- Oil-tight box round an indexing cam, Ø204 x 260; 60 a year. Datum: cam centre, y along its shaft, z up.
- Base plate on top, z 72: M10 at x −127 and 128, y 0, ±93, ±186; Ø8 dowels at (−127, 160) and (128, −160).
- Two bearing cartridges: Ø90 pilots, Ø128 flanges on 2 mm shims seated at y ±191, six M8 on Ø108.
- Reducer plate at y −208.5: M10 at x 120, z 0, ±38.
- Cover 336 x 142 at x −129.5, middle z −23: M5 at ±42.5/±64, ±128/±64, ±158/±38 from its middle; sight-glass nut, 24 across flats, at y −138.
- Bracket and earth screws at x 130, z −110: M5 at y ±35, ±66. Cable clip underneath: M5 at (72, 184).
- Breather G3/8 at (−85, 203, 45); drain R1/4 at (−48, −199, −116.5).
- Load: 13.5 kN along y. Oil: 5.5 litres.

A stiff box with bosses and an oil bath suits grey iron, and 60 a year suits a sand mould with one core. The open top lets the cam in from above and the core out; the sides have 2° of draft.

Walls are 24 mm thick, which leaves about 7 mm of iron on each side of an M10 thread at x 128. The 14 mm floor lies 19 mm below the cam. Inside, Ø140 bosses back the cartridge screws.

Both Ø90 bores go right through, so the shaft enters from one end. They and their seats are machined in one holding, which puts the bearings in line. A 1 mm lead-in spares the cartridges' O-rings. The 13.5 kN thrust reaches one end through six M8 threads, 2.25 kN each.

Behind the cover, a 292 x 108 mm opening admits a hand, with a Ø34 bay for the sight glass's nut. A shallow notch under the cover's edge takes a lever, as the cover is bedded on sealant.

The part in CadQuery (millimetres):

```python
"""Cam housing. About the middle of the cam, as it hangs. Both bores are 90 H7, in line."""

import math
import cadquery as cq

CHORD_X = 300
CAM_X, CAM_DROP = 440, 72  # the cam's axis: from the axis of the dial that it turns, and under the base plate
FLANGE_SCREW_R = 54
FLANGE_SCREWS = 6
PILOT_D = 90
BOX_W, BOX_L, BOX_H = 277, 412, 207
BOX_DRAFT, BOX_ROUND = 2, 6
BOX_WALL, BOX_FLOOR, SUMP_ROUND = 24, 14, 10
BOSS_D, BOSS_Y, BOSS_ROUND = 140, 164, 5  # round each bearing, inside
SEAT_D, SEAT_Y, LEAD_IN = 130, 191, 1  # for the cartridges
BOX_TAPS = {5: 10, 8: 15, 10: 16.5}  # thread and depth
BOX_SCREW_X, BOX_SCREW_PITCH = (-127, 128), 93
BOX_DOWEL_D, BOX_DOWEL_Y = 8, 160
BOX_DOWEL_DEPTH = 17
COVER_L = 336
COVER_H = 142
COVER_CORNER = 6
COVER_X, COVER_Z = -129.5, -23  # its seat, and its middle
COVER_SCREW_ROWS = ((42.5, 64), (128, 64), (158, 38))  # one quarter of the pattern
PRY_NOTCH, PRY_DEPTH, PRY_REACH = (16, 16, 4), 1.5, 4  # under the cover's lower edge, to lever it off its sealant
OPENING = (292, 108, 12)  # length, height and corner of the hand opening
GLASS_Y = -138
GLASS_ROOM = 34
DRAIN, DRAIN_THREAD = (-48, -199, -116.5), 13.157  # R1/4
BREATHER, BREATHER_THREAD = (-85, 203, 45), 16.66
PORT_DEPTH = 14
PORT_WAY = 36
PAD_X, PAD_Y, PAD_SIZE, PAD_H = 118, 208.5, (32, 24), 122  # for the reducer plate
PLATE_SCREW_X, PLATE_SCREW_PITCH = 120, 38
BRACKET_X, BRACKET_SEAT_Z, BRACKET_RECESS = 130, -125, (156, 60, 10)  # a seat sunk into the outside of the +x wall, for the plug bracket
BRACKET_Z, BRACKET_SCREW_PITCH, EARTH_Y = -110, 70, 66  # the screws in that seat
CLIP_BORES = (8, 6, 6, 5, 5)  # one P-clip on the power cable, two on the protector's, two on the switch's
CLIP_SIZES = {8: (12.5, 4.7, 281), 6: (11.5, 4, 275), 5: (11.5, 3.6, 272)}  # by bore: from its axis to the screw, and the rubber's straight and arc
FLOOR_CLIP, FLOOR_CLIP_ANGLE = (65, 175), 55  # under the cam box near the switch; its screw goes up into the end wall, clear of the oil
THREADS = {  # pitch, tapping drill, clearance hole, counterbore
    4: (0.7, 3.3, 4.5, 8),
    5: (0.8, 4.2, 5.5, 10),
    6: (1, 5, 6.6, 11),
    8: (1.25, 6.8, 9, 14),
    10: (1.5, 8.5, 11, 17.5),
    12: (1.75, 10.2, 13.5, 20),
}
DRILL_POINT = 0.3  # of its diameter, at 118 degrees
IRON_PRESS = 0.02
BOX_INNER_X = CAM_X - CHORD_X
BOX_MIDDLE = BOX_INNER_X - BOX_W / 2
COVER_RECESS = (COVER_L + 2, COVER_H + 2, COVER_CORNER + 1)
BOX_SCREWS = [(x, k * BOX_SCREW_PITCH) for x in BOX_SCREW_X for k in range(-2, 3)]
BOX_DOWELS = list(zip(BOX_SCREW_X, (BOX_DOWEL_Y, -BOX_DOWEL_Y)))
COVER_SCREWS = [(s * y, t * z) for y, z in COVER_SCREW_ROWS for s in (-1, 1) for t in (-1, 1)]
PLATE_SCREWS = [(PLATE_SCREW_X, k * PLATE_SCREW_PITCH) for k in (-1, 0, 1)]
BRACKET_SCREWS = [s * BRACKET_SCREW_PITCH / 2 for s in (-1, 1)]


def polar(radius, angle):
    return radius * math.cos(math.radians(angle)), radius * math.sin(math.radians(angle))


def facing(origin, way, across=(1, 0, 0)):
    """A plane whose z points along way."""
    return cq.Plane(origin=origin, xDir=across, normal=way)


def rounded(length, height, corner):
    return cq.Sketch().rect(length, height).vertices().fillet(corner)


def tapped(places, d):
    """Tapped holes, down from each of the places on a workplane."""
    pitch, core = THREADS[d][:2]
    depth = BOX_TAPS[d]
    end = depth + 2 * pitch
    hole = (
        cq.Workplane("XZ")
        .polyline([
            (0, 0),
            (d / 2, 0),
            (d / 2, -depth),
            (core / 2, -depth),
            (core / 2, -end),
            (0, -end - DRILL_POINT * core),
        ])
        .close()
        .revolve(360, (0, 0, 0), (0, 1, 0))
        .val()
    )
    return places.eachpoint(lambda place: hole.moved(place), True)


BOX_SEATS = [facing((0, side * SEAT_Y, 0), (0, side, 0)) for side in (-1, 1)]
COVER_SEAT = facing((COVER_X, 0, COVER_Z), (-1, 0, 0), (0, -1, 0))
PRY_SEAT = facing(
    (COVER_X + PRY_DEPTH, 0, COVER_Z + PRY_REACH - (COVER_H + PRY_NOTCH[1]) / 2), (-1, 0, 0), (0, -1, 0)
)
BRACKET_SEAT = facing((BRACKET_X, 0, BRACKET_SEAT_Z), (1, 0, 0), (0, 1, 0))
BOX_EARTHS = [side * EARTH_Y for side in (-1, 1)]  # for the motor's bond, and for the plant's
FLOOR_CLIP_SEAT = facing((*FLOOR_CLIP, CAM_DROP - BOX_H), (0, 0, -1), (*polar(1, FLOOR_CLIP_ANGLE), 0))
FLOOR_CLIP_SCREW = (CLIP_SIZES[CLIP_BORES[-1]][0], 0)
BOX_PORTS = [  # place, thread, drill and spot face
    (facing(DRAIN, (0, -1, 0)), DRAIN_THREAD, 11.8, DRAIN_THREAD),
    (facing(BREATHER, (0, 1, 0)), BREATHER_THREAD, 15.25, 28),
]


def box_outside():
    """The outside of the cam box as cast, about the middle of the cam."""
    box = (
        cq.Workplane("XY", origin=(BOX_MIDDLE, 0, CAM_DROP))
        .rect(BOX_W, BOX_L)
        .extrude(-BOX_H, taper=BOX_DRAFT)
        .edges("not >Z")
        .fillet(BOX_ROUND)
    )
    pad = (  # the pad of the reducer plate
        cq.Workplane("XY", origin=(PAD_X, 7 - PAD_Y, CAM_DROP))
        .rect(*PAD_SIZE)
        .extrude(-PAD_H, taper=1)
    )
    # where the pad meets the end wall
    root = cq.selectors.BoxSelector(
        (PAD_X - PAD_SIZE[0] / 2 - 2, -BOX_L / 2, CAM_DROP - PAD_H - 1),
        (PAD_X + PAD_SIZE[0] / 2 + 2, -BOX_L / 2 + 5, CAM_DROP - 1),
    )
    return box.union(pad).edges(root).fillet(2)


def box_sump():
    """The room inside, round the two bearing bosses."""
    sump = (
        cq.Workplane("XY", origin=(BOX_MIDDLE, 0, CAM_DROP))
        .rect(BOX_W - 2 * BOX_WALL, BOX_L - 2 * BOX_WALL)
        .extrude(BOX_FLOOR - BOX_H, taper=BOX_DRAFT)
        .edges("not >Z")
        .fillet(SUMP_ROUND)
    )
    reach = BOSS_D / 2 + 20
    for side in (-1, 1):
        boss = (
            cq.Workplane("XZ")
            .workplane(offset=side * BOSS_Y)
            .center(0, BOSS_D / 2)
            .slot2D(2 * BOSS_D, BOSS_D, 90)
            .extrude(side * BOX_WALL, taper=-30)
        )
        # where the boss meets the end wall
        root = cq.selectors.BoxSelector(
            (-reach, -side * (BOSS_Y + 10), -reach),
            (reach, -side * (BOSS_Y + BOX_WALL), CAM_DROP - 1),
        )
        sump = sump.cut(boss).edges(root).fillet(BOSS_ROUND)
    return sump


def box_tapped_holes():
    """For the base plate, the reducer plate, the cover, and the plug bracket with the earth screws."""
    return [
        (10, cq.Workplane("XY", origin=(0, 0, CAM_DROP)).pushPoints(BOX_SCREWS)),
        (10, cq.Workplane("XZ", origin=(0, -PAD_Y, 0)).pushPoints(PLATE_SCREWS)),
        (5, cq.Workplane(COVER_SEAT).pushPoints(COVER_SCREWS)),
        (5, cq.Workplane("YZ", origin=(BRACKET_X, 0, 0)).pushPoints(
            [(y, BRACKET_Z) for y in BRACKET_SCREWS + BOX_EARTHS])),
    ]


housing = box_outside().cut(box_sump())

# the pad is faced
housing = housing.cut(
    cq.Workplane("XZ").workplane(offset=PAD_Y).rect(2 * BOX_L, 2 * BOX_L).extrude(BOX_WALL)
)

# the bore, and the seats of the cartridges
bore = (
    cq.Workplane("XY")
    .polyline([
        (0, -SEAT_Y - BOX_WALL),
        (SEAT_D / 2, -SEAT_Y - BOX_WALL),
        (SEAT_D / 2, -SEAT_Y),
        (PILOT_D / 2 + LEAD_IN, -SEAT_Y),  # for the O-ring
        (PILOT_D / 2, -SEAT_Y + LEAD_IN),
        (PILOT_D / 2, SEAT_Y - LEAD_IN),
        (PILOT_D / 2 + LEAD_IN, SEAT_Y),
        (SEAT_D / 2, SEAT_Y),
        (SEAT_D / 2, SEAT_Y + BOX_WALL),
        (0, SEAT_Y + BOX_WALL),
    ])
    .close()
    .revolve(360, (0, 0, 0), (0, 1, 0))
)
housing = housing.cut(bore)
for seat in BOX_SEATS:
    screws = cq.Workplane(seat).polarArray(FLANGE_SCREW_R, 180 / FLANGE_SCREWS, 360, FLANGE_SCREWS)
    housing = housing.cut(tapped(screws, 8))

for seat, recess in ((COVER_SEAT, COVER_RECESS), (PRY_SEAT, PRY_NOTCH), (BRACKET_SEAT, BRACKET_RECESS)):
    housing = housing.cut(cq.Workplane(seat).placeSketch(rounded(*recess)).extrude(BOX_WALL))

# hand opening, with room for the nut of the sight glass
housing = housing.cut(cq.Workplane(COVER_SEAT).placeSketch(rounded(*OPENING)).extrude(-BOX_WALL))
housing = housing.cut(
    cq.Workplane(COVER_SEAT).center(-GLASS_Y, 0).circle(GLASS_ROOM / 2).extrude(-BOX_WALL)
)

for d, places in box_tapped_holes():
    housing = housing.cut(tapped(places, d))
housing = housing.cut(tapped(cq.Workplane(FLOOR_CLIP_SEAT).pushPoints([FLOOR_CLIP_SCREW]), 5))

housing = housing.cut(
    cq.Workplane("XY", origin=(0, 0, CAM_DROP))
    .pushPoints(BOX_DOWELS)
    .circle((BOX_DOWEL_D - IRON_PRESS) / 2)
    .extrude(-BOX_DOWEL_DEPTH)
)

for place, d, core, spot in BOX_PORTS:
    housing = (
        housing
        .cut(cq.Workplane(place).circle(spot / 2).extrude(BOX_WALL))
        .cut(cq.Workplane(place).circle(d / 2).extrude(-PORT_DEPTH))
        .cut(cq.Workplane(place).circle(core / 2).extrude(-PORT_WAY))
    )

result = housing
```
